Under each calf tube of a leg-exercising machine, a strut's forked end pushes up on a pivot. This piece is the link between pivot and tube.

Requirements, measured from the pivot's centre:
- Tube: stainless 304, 19 x 1.3, with its axis 22 mm above. The joint to it is permanent, and the tube's wall may not be drilled.
- Pivot bush: outside 8, 4 long, pressed in. The pivots on both sides of the machine must line up.
- Fork: slot 4.3 wide, with its floor 15 mm from the pivot. The fork hangs below the tube and swings from 46° below it on one side to 12° below it on the other, without touching.
- Load: 350 N in any direction in the plane of the swing.
- In sight, next to the patient's leg, wiped often.
- 2,000 a year.

A flat plate fits a 4.3 mm slot, so I cut it from 4 mm sheet by laser. It is 304 like the tube, and welds to it without a change of metal.

The laser leaves sharp edges, which could scratch the patient's leg or a hand that wipes them. So all outer edges below the weld are rounded by 0.5 mm, and the plate is polished, before it is welded on. The weld's heat tint must then be polished off, since tinted steel is in sight here and could rust under a wet cloth.

The top edge lies 12.5 mm above the pivot, where it touches the tube's underside, and is 30 mm long for the weld. A push along the tube bends that root with 350 N x 12.5 mm = 4.4 N m, only about 7 MPa.

From there the plate tapers to a rounded end 8 mm below the pivot. That leaves 4 mm of metal under the finished 8 mm eye: 350 N over two 4 x 4 mm sections is 11 MPa. The taper also makes room for the fork. At 12° below the tube the nearest corner of the plate is about 12 mm along the fork, and the slot's floor is at 15.

The eye is reamed after welding, since heat would pull it out of line. Cut at 8 mm, it would leave the reamer no metal, so the laser cuts it at 7 mm, as the program draws it. After welding it is bored to 7.8 mm with the tube held in a jig, which trues an eye that is up to 0.4 mm out of place, then reamed to 8 mm.

CAD program (build123d, mm):

```python
"""Calf lug."""

from build123d import *

LUG_DROP = 22
TUBE = 19
EYE_CUT = 7  # by the laser; bored and reamed to 8 after welding
CALF_LUG_T, CALF_LUG_R, CALF_LUG_BASE = 4, 8, 30
EDGE_R = 0.5


def corners(points):
    """A face through (x, y, corner radius)."""
    with BuildSketch() as outline:
        Polygon(*[p[:2] for p in points], align=None)
        for x, y, radius in points:
            if radius:
                fillet(outline.vertices().sort_by_distance((x, y, 0))[0], radius)
    face = outline.sketch.face()
    return face if face.normal_at().Z > 0 else -face


def both_sides(half):
    """Half an outline, followed by its mirror image in the second axis."""
    return half + [(-a, b, r) for a, b, r in reversed(half)]


top = LUG_DROP - TUBE / 2
with BuildPart() as lug:
    with BuildSketch():
        add(corners(both_sides([(CALF_LUG_BASE / 2, top, 0), (CALF_LUG_R - 2, -CALF_LUG_R, CALF_LUG_R)])))
        Circle(EYE_CUT / 2, mode=Mode.SUBTRACT)
    extrude(amount=CALF_LUG_T / 2, both=True)
    outer = [edge for face in lug.faces().filter_by(Axis.Z) for edge in face.outer_wire().edges()]
    fillet([edge for edge in outer if edge.center().Y < top - 0.1], EDGE_R)  # the top edges stay square for the weld

result = lug.part
```
